Under each rear hinge of a small drone, a tapping screw of 1.7 × 8 mm comes up through the floor and closes the body. Its head, 3.2 mm across and 1.4 high, would be the first thing to hit a stone. I'd like a small bumper that the screw clamps against the floor and that guards the head.

The floor is flat for at least 6.5 mm round the screw. A 1.5 mm hole in it, 3.8 mm behind the screw's axis, is there to stop you turning. The post that the screw bites into starts 0.8 mm above the floor's underside, and the screw needs 6 mm in it. Normal ground is 13.8 mm below the floor; stay at least 4 mm off it. Allow for a landing at ten times the drone's weight on one bumper, 11 N. Quantity: 400,000 a year.

I make it a small ABS cup, open downward, so the head sits up inside and the rim takes the knock. The top plate is 1.1 mm thick: 8 − 0.8 − 1.1 leaves 6.1 mm of screw in the post. The cup is 11 × 7.2 mm and 5 mm deep, which puts the rim well below the head and 8.8 mm off the ground.

Walls of 1 mm give about 31 mm² of section, so 11 N is only 0.35 MPa. A 1.4 mm peg, 0.9 mm high, enters the floor's hole and keeps the oblong straight while the screw is driven. The walls have draft and there are no undercuts, so the mould opens straight.

CAD program (CadQuery, mm):

```python
"""Hinge foot."""

from math import radians, tan
import cadquery as cq

WALL = 1.1
DRAFT = 0.7
LARGE_FREE = 1.9
FOOT_PEG_X = 3.8


def oblong(length, width, r, inset=0):
    """A rounded rectangle, drawn in by inset."""
    return (
        cq.Sketch()
        .rect(length - 2 * inset, width - 2 * inset)
        .vertices()
        .fillet(max(r - inset, 0.2))
    )


def drafted(size, z0, z1, draft=DRAFT, inset=0):
    """A prism that has this outline at z0 and narrows towards z1."""
    height = z1 - z0
    start = oblong(*size, inset)
    end = oblong(*size, inset + abs(height) * tan(radians(draft)))
    return (
        cq.Workplane("XY", origin=(0, 0, z0))
        .placeSketch(start, end.moved(cq.Location(cq.Vector(0, 0, height))))
        .loft(ruled=True)
    )


HINGE_FOOT = (11, 7.2, 1.2)

foot = drafted(HINGE_FOOT, -5, 0).cut(drafted(HINGE_FOOT, -5, -WALL, DRAFT, 1))

result = (
    foot.faces(">Z")
    .workplane(origin=(0, 0, 0))
    .hole(LARGE_FREE)
    .moveTo(FOOT_PEG_X, 0)
    .circle(0.7)
    .extrude(0.9)
)
```
